A low warehouse robot needs its sides closed between each drive wheel and the bumper, at all four corners: 2,000 pieces a year. Measure from the point on the ground under the axle. The floor plate is 5 mm thick with its underside 25 up, and its straight edge lies 318 from the robot's centre line. The body shell above ends 57.5 up, with its face 321 from the centre line, and has a wheel arch of radius 97 about the axle, which is 90 up. From 200 along, a light strip takes the shell's place: its lower edge lies 57 up, and it slides off lengthwise with the shell. The bumper's rail begins 280 along; at the rear it slides off for service and needs 3 mm of play. Expect knocks from pallets and shoes on a dry indoor floor.

The gap is flat and straight, so a flat strip fills it: S235 sheet, laser cut, welded to the floor's edge and powder coated. At 3 mm thick it reaches from the floor's edge at 318 to the shell's face at 321, so nothing stands proud.

It runs from 25 to 56.5 mm above the ground, flush with the floor's underside. A top at 57 would clear the shell by 0.5, but from 200 on it would touch the light strip, which leaves no room for the powder coat and scrapes when the shell slides off. At 56.5 there is 0.5 under the light strip and 1 under the shell. One end follows the shell's arch at radius 97. The other stops at 277, which leaves the rail its 3 mm.

I keep that play at the front too. With no holes and no bends the strip has no hand: turned over, the same piece fits all four corners.

The model, in CadQuery:

```python
"""Skirt. From the wheel arch to the bumper.

Drawn lying flat: x runs along from the axle, y up from the ground, and z through the sheet.
"""

import cadquery as cq

GROUND_GAP = 25
SKIRT_TOP, SKIRT_T = 56.5, 3  # the light strip slides off 0.5 above it
AXLE_Z = 90
ARCH_R = 97
BUMPER_X = 280
RAIL_PLAY = 3

SKIRT_X = BUMPER_X - RAIL_PLAY

arch = cq.Workplane("XY").center(0, AXLE_Z).circle(ARCH_R).extrude(SKIRT_T)

result = (
    cq.Workplane("XY", origin=(0, GROUND_GAP, 0))
    .rect(SKIRT_X, SKIRT_TOP - GROUND_GAP, centered=False)
    .extrude(SKIRT_T)
    .cut(arch)
)
```
